The driven wheels of an indoor robot have foam-filled rubber tyres, 150 mm across and 60 wide. Design what carries the tyre. Datum: the wheel's middle plane, outward positive, in mm.

- Tyre beads sit on a diameter of 110, 54 apart over their outer faces, and are glued. The tyre is stretched on over the edge.
- A 12 mm hexagon, 13 across its rounded corners, drives the wheel. It runs from +0.5 to +10, behind it a collar 18 across.
- An M5 screw with a washer 18 across and 2 thick clamps the wheel against the hexagon's end. Its head must not stand out past the tyre.
- A fixed bearing barrel, 32 across, reaches in from the robot's side to −4.5.
- Loads: 97 N upward, 4.6 Nm of torque.
- Yearly number 600; no die-casting dies.

The bearing barrel needs a hollow from behind and the screw head a hollow in front. A dished wheel gives both. At 600 a year without dies I sand cast it in A356 with a closed dish, heat-treat it to T6, then turn it and mill the windows.

The barrel is 58 mm wide, with a bead seat of 110 mm between two lips 2 mm high and wide; the tyre can still be stretched over these.

The face is dished by 16 mm. The hub lies from +1 to +13, and the screw head ends 9 mm inside the rim's edge. From behind, a hexagon pocket 9 mm deep with 0.1 mm of play takes the drive and leaves a 3 mm floor for the screw to clamp. The hub stays 0.5 mm off the collar, so the clamping force goes through the hexagon's end.

Five spokes, about 15 x 5 mm at the rim, remain between the windows. The 5 mm is along the axle; square to their slope they are 4.6 mm thick, which gives 15 × 4.6²/6 = 53 mm³. Even one alone bears 97 N at the tread's inner edge: 97 × 56/53 = 102 MPa, against a yield strength of 165 MPa in T6. As cast, A356 yields at about 83 MPa, so this reserve needs the heat treatment. In rolling the load returns at every turn, and sand-cast A356 in T6 endures only about 60 MPa in the long run, too little for one spoke alone. But the stiff rim spreads the moment over all five, and the lowest spoke takes at most 2/5 of it: 0.4 × 102 = 41 MPa.

The part in CadQuery (millimetres):

```python
"""Rim. z = 0 is its edge on the robot's side, 29 mm inward of the wheel's middle plane; z points outward.

HEX_END and RIM_X count from the robot's middle plane, 150 mm inward of the wheel's.
"""

from math import atan2, cos, radians, sin
import cadquery as cq

CLEAR = {3: 3.4, 4: 4.5, 5: 5.5}
LEAD = 0.5  # lead-in chamfer
TRACK = 300
HEX_END = 160
HEX_AF = 12
HEX_PLAY = 0.1
HEX_CORNER_R = 1.6
RIM_R, RIM_W, BEAD_R, RIM_LIP, BARREL_R = 57, 58, 55, 2, 52
RIM_X = (TRACK - RIM_W) / 2
DISH_R, DISH_DEPTH, HUB_R, HUB_T, SPOKE_T = 50, 16, 11, 12, 5
HUB_FACE = RIM_W - DISH_DEPTH
SPOKES, WINDOW_R, WINDOW_TIP, SPOKE_W, WINDOW_CORNER = 5, 48, 16.5, 15, 2.5

DISH_SLOPE = DISH_DEPTH / (DISH_R - HUB_R)


def dish_back(r):
    return HUB_FACE - SPOKE_T + (r - HUB_R) * DISH_SLOPE


def rim_inside():
    """The cast back of the dish, from the hub's back face out to the barrel."""
    deepest = dish_back(BARREL_R - 6)
    return [(HUB_R, HUB_FACE - HUB_T), (HUB_R + 1, dish_back(HUB_R + 1) - 2), (HUB_R + 4, dish_back(HUB_R + 4)), (BARREL_R - 6, deepest),
            (BARREL_R - 3.8, deepest - 1), (BARREL_R - 3, deepest - 4), (BARREL_R - 2.85, deepest - 8)]


def rim_window():
    """The window that lies about -x, between two spokes."""
    half = radians(180 / SPOKES) - atan2(SPOKE_W / 2, WINDOW_R)
    x, y = -WINDOW_R * cos(half), WINDOW_R * sin(half)
    return (
        cq.Workplane("XY")
        .moveTo(x, y)
        .lineTo(-WINDOW_TIP, 0)
        .lineTo(x, -y)
        .threePointArc((-WINDOW_R, 0), (x, y))
        .close()
        .extrude(RIM_W)
        .edges("|Z")
        .fillet(WINDOW_CORNER)
    )


def rim_socket():
    """The pocket for the hexagon hub, in the back of the rim"""
    return (
        cq.Workplane("XY", origin=(0, 0, HEX_END - RIM_X))
        .polygon(6, (HEX_AF + HEX_PLAY) / cos(radians(30)))
        .extrude(-HUB_T)
        .edges("|Z")
        .fillet(HEX_CORNER_R)
    )


back, window, socket = rim_inside(), rim_window(), rim_socket()
profile = [(0, HUB_FACE - HUB_T), *back, (BARREL_R, back[-1][1] - 3), (BARREL_R, 3.5), (BARREL_R + 2, 0), (RIM_R, 0), (RIM_R, RIM_LIP), (BEAD_R, RIM_LIP),
           (BEAD_R, RIM_W - RIM_LIP), (RIM_R, RIM_W - RIM_LIP), (RIM_R, RIM_W - LEAD), (RIM_R - LEAD, RIM_W), (DISH_R, RIM_W), (HUB_R, HUB_FACE), (0, HUB_FACE)]
rim = cq.Workplane("XZ").polyline(profile).close().revolve(360, (0, 0, 0), (0, 1, 0))
for i in range(SPOKES):
    rim = rim.cut(window.rotate((0, 0, 0), (0, 0, 1), i * 360 / SPOKES))
rim = rim.cut(cq.Workplane("XY").circle(CLEAR[5] / 2).extrude(RIM_W))
rim = rim.cut(socket)

result = rim
```
